A cleaning robot's dust and water unit slides in from the rear. It should click home by itself and come free when a finger presses down. Design the sliding catch, which lives in a shaft of that unit.

Heights are from the floor, depths rearward from the shaft's front wall at height 41. The shaft is 24.5 wide and 10.8 deep at height 34, and narrows evenly to 23.9 by 10.2 at its ceiling, at 68.3. An opening in the ceiling, 16.6 wide, spans depths 0.6 to 6.3. Above it the robot's roof, from 71.2 to 73, has a slot 17 wide at depths 0.5 to 6. On the way in the catch must duck under an edge at 70.3.

A finger reaches in from the rear through a window 19 wide, at heights 37 to 59. A spring, 6 mm outside and 5 inside, pushes up at height 34 with 2.5 N; its axis lies midway across the shaft, at depth 5. A fixed post inside it ends at 25. Seals and knocks pull on the catch with up to 30 N. It gets splashed. Yearly need: 60,000.

It slides in a plastic shaft and gets wet, so I mould it from acetal, which needs no grease and hardly swells.

The body follows the shaft's taper with 0.2 mm of play at its left and right and is 34 mm tall, so it can hardly tilt and stick. From the rear it is hollowed to a 1.8 mm web. The middle hollow, 20 mm high, is where the finger goes, and its lower edge is what the finger presses.

The tongue is 16 wide and 5 thick and rises to 72.8, so it stands 1.6 mm in the roof's slot. Its front slopes at about 41 degrees, so pushing the unit in presses it down. Its rear is upright and holds. With 30 N some 3.7 mm above its root the tongue sees under 2 MPa.

It must drop 2.5 mm to pass the edge. A 4.2 mm spigot centres the spring and ends at 28, so it meets the post after 3 mm and spares the spring.

The part in OpenSCAD (millimetres):

```openscad
// Tank latch. x points to the rear, and depth 0 lies at x = 148; y = 0 is the middle of the shaft's width; z is the height from the floor.

$fn = 96;
eps = 0.001;

DRAFT = 0.5;
CORNER = 0.9;  // radius where walls meet inside a piece
ROOF_Z = 71.2;
BIN_TOP = 70;
TANK_WALL = 1.7;
LATCH_ROOM = [148, 158.7, 12.2];
LATCH_FOOT = 34;

LATCH_X = (LATCH_ROOM[0] + 158) / 2;
LATCH_SIDE = LATCH_ROOM[2] - 0.15;

x0 = LATCH_ROOM[0] + 0.45;
top = BIN_TOP - TANK_WALL;

// The convex outline at z = 0, drawn up to h; its sides lean in on the way.
module prism(h, lean = DRAFT) {
    hull() {
        linear_extrude(eps) children();
        translate([0, 0, h - eps])
            linear_extrude(eps) offset(delta = -h * tan(lean)) children();
    }
}

// A pocket with its floor at z = 0 and its mouth at h, where the corners have
// radius r; its sides lean in towards the floor, whose edges are rounded.
module bowl(u0, u1, v0, v1, r, h, round = CORNER, lean = DRAFT) {
    steps = 24;
    mid = r - h * tan(lean) - round * tan(45 - lean / 2);
    profile = concat(
        [[0, h], [0, 0]],
        [for (i = [0 : steps])
            let (a = -90 + (90 - lean) * i / steps)
            [mid + round * cos(a), round + round * sin(a)]],
        [[r, h]]
    );
    hull()
        for (u = [u0 + r, u1 - r], v = [v0 + r, v1 - r])
            translate([u, v, 0]) rotate_extrude() polygon(profile);
}

// A shape of y and z, drawn along x from the given depth.
module along(x) {
    translate([x, 0, 0]) rotate([90, 0, 90]) children();
}

module latch_outline() {
    polygon([
        [-LATCH_SIDE, LATCH_FOOT],
        [LATCH_SIDE, LATCH_FOOT],
        [LATCH_SIDE - 0.3, top],
        [0.3 - LATCH_SIDE, top]
    ]);
}

module latch() {
    difference() {
        along(x0) prism(158.2 - x0) latch_outline();
        along(x0 + 1.8) {
            depth = 159 - (x0 + 1.8);
            bowl(-9.6, 9.6, 40, 60, 2, depth);
            bowl(-9.6, 9.6, 61.8, top - 1.8, 1.1, depth);
            bowl(-9.6, 9.6, LATCH_FOOT + 1.8, 38.2, 1.1, depth);
        }
    }

    // the tongue with its lead-in, and the spring's spigot
    rotate([90, 0, 0])
        linear_extrude(16, center = true)
            polygon([
                [x0 + 0.4, top - 1],
                [x0 + 5.4, top - 1],
                [x0 + 5.4, ROOF_Z + 1.6],
                [x0 + 4, ROOF_Z + 1.6],
                [x0 + 0.4, BIN_TOP - 0.3]
            ]);
    translate([LATCH_X, 0, LATCH_FOOT - 6]) cylinder(d = 4.2, h = 6.5);
}

latch();
```
